A rack drive is mounted on a thick carriage plate, and its tooth play must be set at assembly. This part joins the two. Datum: the pinion's axis.

1. Carriage plate: a round window of 130 mm and four M10 threads on a 144 mm square.
2. Gearbox: a neck of 94 mm with a 130 mm flange, held by four M8 screws on a 110 mm circle, at 45° to the rack.
3. The pinion must move 2 mm each way toward and from the rack.
4. Peak force: 12 kN along the rack, 78.5 mm beyond the carriage plate's face, and 4.4 kN pushing pinion and rack apart.
5. Two per machine, 40 a year.

With the adjustment in this small plate, the carriage keeps plain threads and the gearbox its plain round seat.

The plate is 170 mm square. Four slots on the 144 mm square, 11 mm wide and 15 mm long, give the 2 mm each way. They run across the rack, so along it the screws can shift only by their clearance. Across it only friction holds the setting. At the peak both forces, and the twist of 12 kN at the pinion's pitch radius of 36 mm, ask up to 4.2 kN of grip at one screw. With a friction of 0.12, an M10 screw of class 8.8, tightened to 29 kN, grips only 3.5 kN; one of class 12.9, at 50 kN, grips 6 kN. So the plate must be held by four screws of class 12.9, each on a hardened washer of 20 mm, as a bare head would sink into the slot's edges. The middle hole is 94.5 mm, and four 9 mm holes take the gearbox's screws. As drawn, the neck has 0.25 mm of play each way in that hole, and friction can't be trusted to hold it: on their smaller circle the M8 screws are each asked for up to 5 kN of grip, and even class 12.9, at 32 kN, gives only 3.8 kN. A slip there would spoil the tooth play, so the hole must be bored to 94 H7 and the neck turned to 94 f7, which leaves about 0.05 mm each way at most.

It is 20 mm thick. The rack force bends it with 12 kN x 0.0885 m = 1.06 kN m, taken to its mid-plane; half of that on (170 - 94.5) x 20² / 6 = 5,030 mm³ gives 106 N/mm², against a yield of 225 for S235 of this thickness.

Laser cutting and drilling suit so plain an outline; the slots are milled, and the middle hole is to be bored. Zinc plating protects it, as paint under the clamped faces would settle and loosen the screws.

The model, in build123d:

```python
"""Drive plate. For the cross and lift drives; the rack lies along y."""

import math
from build123d import *

CLEAR = {3: 3.4, 4: 4.5, 5: 5.5, 6: 6.6, 8: 9, 10: 11, 12: 13.5, 16: 17.5, 20: 22}  # ISO 273 medium
GEARBOX = dict(body=120, length=150, pilot=90, pcd=110, screw=8, out=6, out_d=80, out_pcd=63, out_n=8, out_screw=8, spigot=40)  # with an output flange
BELL_D = 94
DRIVE_PLATE = 170
DRIVE_PLATE_T = 20
DRIVE_PLATE_BOLTS = (144, 144)
MESH_TAKE_UP = 4


def ring(pcd, count, start=0, centre=(0, 0)):
    turns = [math.radians(start + 360 * k / count) for k in range(count)]
    return [(centre[0] + pcd / 2 * math.cos(a), centre[1] + pcd / 2 * math.sin(a)) for a in turns]


GEARBOX_BOLTS = ring(GEARBOX["pcd"], 4, 45)


def bell_holes():
    with BuildSketch(mode=Mode.PRIVATE) as holes:
        Circle(BELL_D / 2 + 0.25)
        with Locations(*GEARBOX_BOLTS):
            Circle(CLEAR[GEARBOX["screw"]] / 2)
    return holes.sketch


def drive_plate_blank():
    with BuildPart() as plate:
        with BuildSketch():
            RectangleRounded(DRIVE_PLATE, DRIVE_PLATE, 6)
            add(bell_holes(), mode=Mode.SUBTRACT)
        extrude(amount=DRIVE_PLATE_T)
    return plate.part


with BuildPart() as plate:
    add(drive_plate_blank())
    with BuildSketch():
        with GridLocations(*DRIVE_PLATE_BOLTS, 2, 2):
            SlotOverall(CLEAR[10] + MESH_TAKE_UP, CLEAR[10])
    extrude(amount=DRIVE_PLATE_T, mode=Mode.SUBTRACT)

result = plate.part
```
